400,000 a year of a very small part: the upright shaft that carries a toy drone's propeller. Heights in mm from the motor's axis.

It runs in two bronze bushes with 1.5 bores, from z 2.55 to 4.35 and from -4.35 to -2.55. The lower one stands on a closed floor that the shaft mustn't rub. Between them sits a plastic gear with a bore of 1.57 and the lower end of its hub at z -2.51. It slides in sideways, then the shaft is pressed down through it, and the gear needs a stop at z 2.05. The upper bush goes in last, over the shaft, so whatever sits below that bush must first pass through its empty seat, a 2.47 hole. Above, a nylon propeller with a 1.15 bore starts at z 6.5. It is pushed on by hand, must seat at z 11.2, and mustn't fly off.

Lift is 0.26 N upward at 16,000 rpm, and it has to be taken at the upper bush. A blocked rotor means 10.5 mN m.

Everything is round and tiny, and there are a lot of them. So the shaft is made from 304 stainless wire, reduced at the ends and upset to a collar, then knurled and grooved. Turning would waste metal and time.

The journals are 1.46 mm, with 0.04 mm of play in the bushes. They are thinner than the gear's bore, so the lower one passes through freely and only the 1.6 mm knurled seat presses.

The collar, 2.3 mm across and 0.45 mm thick, does two jobs. Its underside stops the gear at z 2.05, and its top bears the lift on the upper bush, with 0.05 mm of play. The lower end stops 0.3 mm above the floor.

The top is a stub whose end seats the propeller. It is knurled too, 1.2 mm over the crests, to turn the propeller. The nylon closes into a groove 0.5 mm wide and 1.0 mm across at its bottom. Even there, 10.5 mN m gives only 16 x 10.5 / (π x 1.0³) = 53 MPa in shear.

The part in FreeCAD (millimetres):

```python
"""Rotor shaft. The knurls on the gear's seat and on the stub are not drawn: both diameters are over the crests."""

import FreeCAD as App
import Part
from FreeCAD import Vector

PLAY_ABOVE, PLAY_BELOW = 0.05, 0.04  # the shaft's collar bears the lift on the upper bush, the wheel's hub a push on the lower one
CHEEK_OUT = 3.75
BUSH_L = 1.2
SHAFT_D, SEAT_D, STUB_D, SHAFT_BOTTOM, SHAFT_TOP = 1.46, 1.6, 1.2, -4.05, 11.2  # the journals pass freely through the wheel; the stub's end stops the propeller
SHOULDER_D, SHOULDER_T = 2.3, 0.45  # the shaft's collar, which also stops its press into the wheel
GROOVE_D, GROOVE_Z, GROOVE_W = 1.0, 9.6, 0.5  # the propeller's nylon closes into this groove of the stub
HUB_Z = 6.5
SHOULDER_TOP = CHEEK_OUT - BUSH_L - PLAY_ABOVE
WHEEL_BOTTOM = PLAY_BELOW - CHEEK_OUT + BUSH_L
SHAFT_PROFILE = [(0, SHAFT_BOTTOM), (SHAFT_D / 2 - 0.15, SHAFT_BOTTOM), (SHAFT_D / 2, SHAFT_BOTTOM + 0.3), (SHAFT_D / 2, WHEEL_BOTTOM + 0.2), (SEAT_D / 2, WHEEL_BOTTOM + 0.4),
                 (SEAT_D / 2, SHOULDER_TOP - SHOULDER_T), (SHOULDER_D / 2, SHOULDER_TOP - SHOULDER_T), (SHOULDER_D / 2, SHOULDER_TOP), (SHAFT_D / 2, SHOULDER_TOP),
                 (SHAFT_D / 2, HUB_Z - 0.45), (STUB_D / 2, HUB_Z - 0.2),
                 (STUB_D / 2, GROOVE_Z), (GROOVE_D / 2, GROOVE_Z), (GROOVE_D / 2, GROOVE_Z + GROOVE_W), (STUB_D / 2, GROOVE_Z + GROOVE_W),
                 (STUB_D / 2, SHAFT_TOP - 0.3), (STUB_D / 2 - 0.15, SHAFT_TOP), (0, SHAFT_TOP)]


def make_rotor_shaft():
    points = [Vector(x, 0, z) for x, z in SHAFT_PROFILE]
    profile = Part.Face(Part.makePolygon(points + points[:1]))
    return profile.revolve(Vector(0, 0, 0), Vector(0, 0, 1), 360)


result = make_rotor_shaft()
Part.show(result)
```
